Design the insulating plug that closes the bottom of an outdoor fuse and by which a stick turns, pulls and pushes the carrier.

Heights run down from the underside of the carrier's brass ring. Three 3.5 mm screws come through the ring, 22.5 mm from the axis at 90, 180 and 270 degrees, and reach 10 mm down. The plug fills a 70 mm throat. Two opposite gates, 30 degrees wide and 88 mm across, lead to a locking deck at 17 mm, 76.5 mm across inside, under a ceiling at 10.5 mm. Locking takes 45 degrees. The deck's underside is at 20 mm, and the skirt below it is at least 97 mm across inside.

A 23 mm indicator drops through the centre. Its shoe and a rope need a slot 10 mm wide, reaching 30 mm from the axis at 0 degrees. A 25.4 mm buffer lands at height 0 with 1.3 kN.

The stick needs an 18 mm hole in a tongue up to 6 mm thick, above the rim at 48 mm, and applies 150 N. Volume: 20,000 yearly.

Insulation, lugs and a shaped vent in one piece call for injection moulding. Glass-filled, flame-retardant PBT stands the hot gas, and the blow too with the lugs rounded and ribbed as below.

The plug is 69 mm across, with a 3.5 mm floor and a 2.5 mm rim. Two lugs, 24 degrees wide, 4 mm thick and 86 mm across, pass the gates. The landing puts 650 N on each. The deck carries it about 6 mm out from the rim, which would bend a plain lug's root at some 100 MPa, and a sharp corner under it would about double that stress. So each lug has a 3 mm radius under its root, which still clears the deck and leaves some 70 MPa there, about half of what breaks this PBT.

The 2.5 mm rim behind, free at its top, would by itself have to pass most of the moment down to the floor. Over the lug's width, all of it would make some 260 MPa, about twice what breaks this PBT. So two ribs behind each lug, 2.5 mm thick at the foot and as high as the rim, join the rim to the floor and to the vent's wall. With the floor between them, they carry the moment at some 70 MPa. Ribs that ended 5 mm in from the rim would leave it to the floor alone, at some 300 MPa over the lug's width.

Three posts rise 21 mm from the floor's underside to the ring, with 3 mm pilot holes, 16 mm deep. The vent is 23.4 mm wide, with a 10.5 mm slot out to 31 mm. Its 2.5 mm wall also rises to the ring, so the buffer lands on its edge.

The stick's eye hangs opposite the slot, 30 mm off the axis. It is 5 mm thick and ends just above the rim. A side core forms its 18 mm hole.

The model, in build123d:

```python
"""Handle. The insulating plug that shuts the throat: bayonet lugs, the stick's eye, and the vent, whose top edge stops the indicator.

z = 0 is the floor's underside, 21 below the brass ring, and z runs up; the constants that end in _Z count up from the rim at 48 mm.
"""

from math import radians, tan
from build123d import *

UP = (Align.CENTER, Align.CENTER, Align.MIN)
DOWN = (Align.CENTER, Align.CENTER, Align.MAX)
EDGE = 0.5  # how far from the floor's top the posts' root edges are looked for
DRAFT = 0.6  # of the mouldings
SLOPE = tan(radians(DRAFT))
DECK_Z = 28
DECK_T = 3
LUG_D = 86
LUG_T = 4
LUG_ARC = 24
LUG_PLAY = 1
LUG_ROOT_R = 3  # under each lug
RIB_X, RIB_T = 7.5, 2.5  # the ribs behind the lugs, which pass beside the posts' roots
LUG_Z = DECK_Z + DECK_T + LUG_PLAY
RING_Z = 48
HANDLE_Z, HANDLE_D, HANDLE_RIM_H, HANDLE_FLOOR, HANDLE_WALL = 27, 69, 16, 3.5, 2.5
EYE_X, EYE_D, EYE_BORE, EYE_T, EYE_DROP = -30, 28, 18, 5, 12.5  # for the hook of an operating stick
POST_R = 22.5
POST_D = 7.5
POST_ROOT_R = 2
POST_PILOT = 3
POST_DEPTH = 16
POSTS = [(0, POST_R), (-POST_R, 0), (0, -POST_R)]
VENT_D, VENT_SLOT_W, VENT_SLOT_END = 23.4, 10.5, 31
HANDLE_H = RING_Z - HANDLE_Z


def turned(*corners):
    """A solid about z from its (radius, height) corners; a third number rounds that corner."""
    with BuildPart() as body:
        with BuildSketch(Plane.XZ) as half:
            Polygon(*[corner[:2] for corner in corners], align=None)
            for r, z, radius in (corner for corner in corners if len(corner) == 3):
                fillet(half.vertices().sort_by_distance((r, z, 0))[0], radius)
        revolve(axis=Axis.Z)
    return body.part


def sectors(start, arc, *corners):
    """Two opposite parts of a ring, with corners as in turned; they begin start degrees from the y axis and run clockwise, as the carrier unlocks."""
    with BuildPart() as pair:
        for side in (90, 270):
            with BuildSketch(Plane.XZ.rotated((0, 0, side - start - arc))) as section:
                Polygon(*[corner[:2] for corner in corners], align=None)
                for r, z, radius in (corner for corner in corners if len(corner) == 3):
                    fillet(section.vertices().sort_by_distance((r, z, 0))[0], radius)
            revolve(axis=Axis.Z, revolution_arc=arc)
    return pair.part


def keyhole(grow, height):
    """The vent, grown all round and hanging from z = 0 with draft: round for the indicator, with a slot for its shoe and the rope."""
    with BuildPart() as vent:
        Cone(VENT_D / 2 + grow + height * SLOPE, VENT_D / 2 + grow, height, align=DOWN)
        with BuildSketch(), Locations(((VENT_SLOT_END + grow) / 2, 0)):
            RectangleRounded(VENT_SLOT_END + grow, VENT_SLOT_W + 2 * grow, 3 + grow)
        extrude(amount=-height, taper=-DRAFT)
    return vent.part


def make_eye():
    with BuildPart() as eye:
        with BuildSketch(), Locations((EYE_X, 0)):
            Rectangle(EYE_D, EYE_T)
        extrude(amount=-EYE_DROP - EYE_D / 2, taper=DRAFT)
        fillet(eye.edges().filter_by(Axis.Y).group_by(Axis.Z)[0], EYE_D / 2 - 1)
        with BuildSketch(Plane.XZ), Locations((EYE_X, -EYE_DROP)):
            Circle(EYE_BORE / 2)
        extrude(amount=EYE_T, both=True, mode=Mode.SUBTRACT)
    return eye.part


r, lug, lean = HANDLE_D / 2, LUG_Z - HANDLE_Z, HANDLE_RIM_H * SLOPE
root, inner, foot = r - 0.02, r - HANDLE_WALL / 2, lug - LUG_ROOT_R - 1  # the lugs' roots are sunk in the rim, to join it
with BuildPart() as handle:
    add(turned((0, 0), (r, 0), (r, lug), (r - lean, HANDLE_RIM_H, 1), (r - HANDLE_WALL + lean, HANDLE_RIM_H),
               (r - HANDLE_WALL, HANDLE_FLOOR, 1), (0, HANDLE_FLOOR)))
    add(sectors(-LUG_ARC / 2, LUG_ARC, (inner, foot), (root, foot), (root, lug, LUG_ROOT_R),
                (LUG_D / 2, lug), (LUG_D / 2, lug + LUG_T), (inner, lug + LUG_T)))
    add(make_eye())
    with Locations(*POSTS):
        Cone(POST_D / 2 + HANDLE_H * SLOPE, POST_D / 2, HANDLE_H, align=UP)
    fillet(handle.edges(Select.NEW).filter_by_position(Axis.Z, HANDLE_FLOOR - EDGE, HANDLE_FLOOR + EDGE), POST_ROOT_R)
    with BuildSketch(Plane.XZ), GridLocations(2 * RIB_X, 0, 2, 1):  # ribs from lug to lug, which the vent then parts
        Trapezoid(RIB_T, HANDLE_RIM_H, 90 - DRAFT, align=(Align.CENTER, Align.MIN))
    extrude(amount=r - HANDLE_WALL, both=True)
    with Locations((0, 0, HANDLE_H)):
        add(keyhole(HANDLE_WALL, HANDLE_H))
        add(keyhole(0, HANDLE_H), mode=Mode.SUBTRACT)
        with Locations(*POSTS):
            Cone(POST_PILOT / 2 - POST_DEPTH * SLOPE, POST_PILOT / 2, POST_DEPTH, align=DOWN, mode=Mode.SUBTRACT)

result = handle.part
```
